A 40 mm pin carries the pull of a balancing cylinder on a robot arm. It is pushed into a blind hole from one side. Something has to stop it from coming out or turning.

- The pin's shoulder lies flush with the machined face round it. From there a hexagon, 24 mm across flats and 6 mm long, stands out, with two of its corners on the x axis.
- With the pin's centre as origin, the face has two M8 threads at (34, -12) and (34, -36) mm.
- Friction in the pin's bearing tries to turn it with about 50 N m. There is hardly any push along the pin.
- It is taken off when the cylinder is serviced.
- Indoor air with grinding dust; 400 a year.

One flat plate can do both jobs. Its hexagonal opening holds the pin against turning, and the metal round the opening overlaps the pin's 40 mm shoulder, so the pin can't come out.

I cut it by laser from 6 mm S235, as thick as the hexagon is long, so the pin's end finishes flush. The opening is 24.4 mm across flats: it drops on by hand and lets the pin turn only slightly. Each corner presses square to a flat, along a line 6.6 mm from the pin's centre, so at 50 N m it bears 50 / (6 x 0.0066) = 1.3 kN. The 6 mm plate carries that on a strip 1 mm wide.

Two 9 mm holes take M8 screws. They are 24 mm apart, so the torque loads each with 50 / 0.024 = 2.1 kN, roughly what the clamped plate holds by friction. If it slips, the screws take it in shear.

The outline is just the metal round the opening and the two screws, with rounded corners. It needs no bends and no machining, and zinc keeps it from rusting.

CAD program (CadQuery, mm):

```python
"""Pin keeper."""

import math
import cadquery as cq

CLEARANCE = {3: 3.4, 4: 4.5, 5: 5.5, 6: 6.6, 8: 9, 10: 11, 12: 13.5, 14: 15.5, 16: 17.5, 24: 26}

PIN_SCREWS = [(34, -12), (34, -36)]
LINK_PIN_HEXAGON = (24, 0, 6)  # the keeper holds it against turning
KEEPER = [(-26, -26, 22), (12, -50, 6), (45, -50, 6), (45, 4, 6), (10, 28, 16), (-26, 26, 22)]  # x, y, corner radius
THICKNESS = 6

keeper = cq.Workplane("XY").polyline([(x, y) for x, y, _ in KEEPER]).close().extrude(THICKNESS)
for x, y, radius in KEEPER:
    corner = cq.selectors.NearestToPointSelector((x, y, THICKNESS / 2))
    keeper = keeper.edges("|Z").edges(corner).fillet(radius)

keeper = (
    keeper.faces(">Z")
    .workplane(origin=(0, 0, 0))
    .polygon(6, 2 * (LINK_PIN_HEXAGON[0] + 0.4) / math.sqrt(3))
    .cutThruAll()
    .faces(">Z")
    .workplane(origin=(0, 0, 0))
    .pushPoints(PIN_SCREWS)
    .hole(CLEARANCE[8])
)

result = keeper
```
